A linear axis is pulled by a toothed belt whose two ends meet under its saddle. This piece ties both ends to the saddle. Datum: x along the belt, y across, z up from the guide rail's seat.
- Belt: HTD 3M, 15 wide, middle z 14; pitch line y 21.55, back at y 22.40, teeth toward smaller y.
- The returning strand's teeth reach y 4; the bed's floor is at z 1.
- Saddle: underside z 28, two M4 screws from above at x ±5.5, y 13.5.
- A flat keeper plate closes the belt's back, with two M3 screws at x ±12, z 25.
- Net pull up to 209 N either way, on top of 65 N of belt tension.
- Four to a machine, 2,400 a year.

The teeth should carry the pull, not friction, so the block has eleven grooves at 3 mm pitch, about five for each belt end. One end pulls at most 209 + 65 = 274 N, or 55 N a tooth.

Above the belt a pad stands 1.23 mm proud of the grooved face, exactly to the belt's back. The keeper screws down on metal there and holds the teeth in without crushing the belt.

The pull acts 14 below the saddle and tries to tip the block. At 33 long, it loads the farther M4 screw with about 100 N, which is small. The block starts at y 7 and z 5, so it clears the returning teeth by 3 and the bed by 4.

It is milled from 6061 bar in two set-ups. The top is tapped in a jig, which pays at 2,400 a year.

The model, in build123d:

```python
"""Belt clamp."""

import math
from build123d import *

PITCH = {3: 0.5, 4: 0.7, 5: 0.8, 6: 1, 8: 1.25}
TAP_DRILL = {3: 2.5, 4: 3.3, 5: 4.2, 6: 5, 8: 6.8}
BELT_Y = 12
BLOCK_TOP = 28
BELT_PITCH, BELT_W, BELT_Z = 3, 15, 14  # HTD 3M
BELT_BACK = 0.85
BELT_LAND = 0.38
PULLEY_TEETH = 20
PITCH_R = PULLEY_TEETH * BELT_PITCH / math.tau
CLAMP_TEETH, CLAMP_BACK, CLAMP_LOW, CLAMP_PAD, CLAMP_GROOVE = 11, 7, 5, 22.6, (2, 1.3)
CLAMP_L = CLAMP_TEETH * BELT_PITCH
CLAMP_LAND, CLAMP_FACE = (round(BELT_Y + PITCH_R + v, 2) for v in (-BELT_LAND, BELT_BACK))
CLAMP_SCREWS = [(-5.5, 13.5), (5.5, 13.5)]
KEEPER_SCREWS = [(-12, 25), (12, 25)]
UP = (0, 0, 1)
REAR = (0, 1, 0)
HANGS = (Align.CENTER, Align.CENTER, Align.MAX)


def facing(way, points):
    """Places on a face that looks this way."""
    return [Location(Plane(point, z_dir=way)) for point in points]


def patch(x0, x1, y0, y1, radius=0, mode=Mode.ADD):
    """A rectangle of the open sketch, by its edges."""
    with Locations(((x0 + x1) / 2, (y0 + y1) / 2)):
        if radius:
            RectangleRounded(abs(x1 - x0), abs(y1 - y0), radius, mode=mode)
        else:
            Rectangle(abs(x1 - x0), abs(y1 - y0), mode=mode)


def plain_holes(d, places, depth):
    with Locations(*places):
        Cylinder(d / 2, depth, align=HANGS, mode=Mode.SUBTRACT)


def blind_tapped_holes(size, places, depth):
    plain_holes(size, places, depth)
    plain_holes(TAP_DRILL[size], places, depth + 2 * PITCH[size])


def on_top(points, z):
    return facing(UP, [(x, y, z) for x, y in points])


def behind(points, y):
    return facing(REAR, [(x, y, z) for x, z in points])


with BuildPart() as clamp:
    with BuildSketch(Plane.YZ):
        patch(CLAMP_BACK, CLAMP_LAND, CLAMP_LOW, BLOCK_TOP)
        patch(CLAMP_BACK, CLAMP_FACE, CLAMP_PAD, BLOCK_TOP)
    extrude(amount=CLAMP_L / 2, both=True)
    with BuildSketch(Plane.XZ.offset(-CLAMP_LAND)):  # grooves for the teeth of HTD 3M
        with Locations((0, (BELT_Z + BELT_W / 2) / 2)), GridLocations(BELT_PITCH, 0, CLAMP_TEETH, 1):
            SlotCenterToCenter(BELT_Z + BELT_W / 2, CLAMP_GROOVE[0], rotation=90)
    extrude(amount=CLAMP_GROOVE[1], mode=Mode.SUBTRACT)
    blind_tapped_holes(4, on_top(CLAMP_SCREWS, BLOCK_TOP), 8)
    blind_tapped_holes(3, behind(KEEPER_SCREWS, CLAMP_FACE), 7.5)

result = clamp.part
```
